An operator throws an air valve's lever with one hand on this knob, usually with about 30 N, at worst with 150 N at its end. From the knob's foot, the lever's 9 mm rod runs 28 mm up inside it; there begins a knurled brass threaded insert, 11 mm in diameter and 21 mm long, with a 10 mm waist from 9 to 12 mm along it, which the knob must hold against pulling and turning. The foot comes down onto a rubber lip of 10.6 mm diameter. The knob may be up to 70 mm long and 30 mm across, and should be light and unharmed by oil at 70 °C; 4,000 a year.

Melamine-phenolic is light, hard and unharmed by oil or 70 °C. It is pressed round the insert, so the resin fills the knurl and the waist and locks the insert against turning and pulling.

The knob is 57 mm long, for a hand's grip. It widens from 14 mm at the foot to 20 mm at 45 mm, then narrows to 14 mm again. The hand finds the thick place near the top, where the lever is longest and the force least. The mould parts on that widest line, and both tapers release from it.

Round the insert at least 3.3 mm of resin remains, and 8 mm above it.

The bore for the rod is 9.1 mm at the insert and opens by 0.5° a side toward the foot, so that the core pin draws out. The 14 mm foot covers the rubber lip. Its edge has a 1.5 mm chamfer, and the top edge is rounded to 1 mm.

The model, in FreeCAD:

```python
"""Knob."""

import math

import FreeCAD as App
import Part
from FreeCAD import Vector

KNOB_L = 57
KNOB_CREASE = 45
KNOB_D, KNOB_END_D, KNOB_CHAMFER, KNOB_R = 20, 14, 1.5, 1
INSERT_AT, INSERT_D, INSERT_L, KNOB_BORE, KNOB_DRAFT = 28, 11, 21, 9.1, 0.5
INSERT_WAIST = (10, 9, 3)


def turned(points):
    outline = [Vector(r, 0, z) for r, z in points]
    face = Part.Face(Part.makePolygon(outline + outline[:1]))
    return face.revolve(Vector(0, 0, 0), Vector(0, 0, 1), 360)


def insert_outside():
    d, z, w = INSERT_WAIST
    return turned([
        (0, 0),
        (INSERT_D / 2, 0),
        (INSERT_D / 2, z),
        (d / 2, z),
        (d / 2, z + w),
        (INSERT_D / 2, z + w),
        (INSERT_D / 2, INSERT_L),
        (0, INSERT_L),
    ])


end = KNOB_END_D / 2
knob = turned([
    (0, 0),
    (end - KNOB_CHAMFER, 0),
    (end, KNOB_CHAMFER),
    (KNOB_D / 2, KNOB_CREASE),
    (end, KNOB_L),
    (0, KNOB_L),
])
top_edges = [e for e in knob.Edges if e.BoundBox.ZMin > KNOB_L - 0.01]
knob = knob.makeFillet(KNOB_R, top_edges)

# the bore widens towards the open end
bore_mouth = KNOB_BORE / 2 + INSERT_AT * math.tan(math.radians(KNOB_DRAFT))
bore = Part.makeCone(bore_mouth, KNOB_BORE / 2, INSERT_AT)

result = knob.cut(bore).cut(insert_outside().translated(Vector(0, 0, INSERT_AT)))
Part.show(result)
```
